Each leg of a jet model's landing gear hangs in a block that turns 90° to fold it. One design should serve nose and main legs: three a year.

Datum: the pivot axis; x aft, y across, z up, leg down, in mm. The block turns between bush flanges 24.4 apart, on a 6 mm pin pressed into it. A lock link 4 thick, with an eye 9 across, holds it by a 4 mm pressed pin at x 18, z 0. A slider passes 25 above the pivot.

Legs start at z −26.1. Their 10 mm pins or bushes enter from below, up to z −5.6. The main pin is held by an M4 set screw from behind at z −17, the nose pin by a 3 mm cross pin at x −4.8, z −16. A steering bracket bolts to the nose block's front with two M3 screws at y ±7.5, z −22.

Design for a main wheel that pushes up with 410 N, 17 aft of the leg, while drag of half that, 205 N, pulls its axle aft, 179 below the pivot.

The wheel's push and drag both try to turn the block: (410 × 17 + 205 × 179) / 18 = 2426 N in the lock link. Its pin presses on the block's two cheeks with 2426 / (2 × 9.9 × 4) = 31 MPa, far below the 500 MPa or so at which 7075-T6 yields. The fits of three pins must hold under shocks, so I mill the block from 7075-T6. One profile, cut from the side, gives the outline.

It is 24.2 mm wide, 0.1 mm free at each flange. The body is 18 mm from front to back, which leaves 4 mm of metal before and behind the 10 mm bore. The bore ends at z −5, 0.6 mm above the highest of the pins and bushes.

The crank end is rounded 5 mm about the link's pin. It reaches 23 mm from the pivot and passes under the slider. A slot of 4.4 mm takes the link between two cheeks of 9.9 mm.

Pivot and link holes are reamed 0.02 mm under size, so the pins sit tight. Every block gets both the nose and the main leg's holes, so there is only one part to make and stock.

The part in CadQuery (millimetres):

```python
"""Trunnion."""

import math
import cadquery as cq

CRANK = 18
INNER = 26
FLANGE = 0.8
PIVOT_PIN = 6
LINK_PIN = 4
LINK_THICK = 4
TRUNNION, TRUNNION_FOOT, LEG_SEAT, LEG_PIN_TOP, LEG_SCREW = INNER - 2 * FLANGE - 0.2, -26, 10, -6, -17
KEEPER, KEEPER_AT = 3, (-4.8, -16)  # the cross pin that runs in the groove of the nose leg's pin
BRACKET_SCREWS = [(y, -22) for y in (-7.5, 7.5)]
TIGHT = 0.02  # seats of m6 dowels are reamed so much under size

FORK_ROOT, FORK_SLOT = 12.5, LINK_THICK + 0.4


def trunnion_profile():
    return (
        cq.Workplane("XZ")
        .moveTo(-9, 0)
        .lineTo(-9, TRUNNION_FOOT)
        .lineTo(9, TRUNNION_FOOT)
        .lineTo(9, -10)
        .threePointArc((14 - 5 * math.sqrt(0.5), -10 + 5 * math.sqrt(0.5)), (14, -5))
        .lineTo(CRANK, -5)
        .threePointArc((CRANK + 5, 0), (CRANK, 5))
        .lineTo(0, 9)
        .threePointArc((-9 * math.sqrt(0.5), 9 * math.sqrt(0.5)), (-9, 0))
        .close()
    )


def make_trunnion():
    trunnion = trunnion_profile().extrude(TRUNNION / 2, both=True)

    fork = cq.Workplane("XY").box(30 - FORK_ROOT, FORK_SLOT, 20, centered=(False, True, True))
    trunnion = trunnion.cut(fork.translate((FORK_ROOT, 0, 0)))

    for x, diameter in ((0, PIVOT_PIN), (CRANK, LINK_PIN)):
        pin = cq.Workplane("XZ").center(x, 0).circle((diameter - TIGHT) / 2).extrude(20, both=True)
        trunnion = trunnion.cut(pin)

    leg_seat = cq.Workplane("XY", origin=(0, 0, -30)).circle(LEG_SEAT / 2).extrude(LEG_PIN_TOP + 1 + 30)
    leg_screw = cq.Workplane("YZ").center(0, LEG_SCREW).circle(4 / 2).extrude(10)
    keeper = cq.Workplane("XZ").center(*KEEPER_AT).circle(KEEPER / 2).extrude(20, both=True)
    bracket_screws = cq.Workplane("YZ").pushPoints(BRACKET_SCREWS).circle(3 / 2).extrude(10, both=True)

    return trunnion.cut(leg_seat).cut(leg_screw).cut(keeper).cut(bracket_screws)


result = make_trunnion()
```
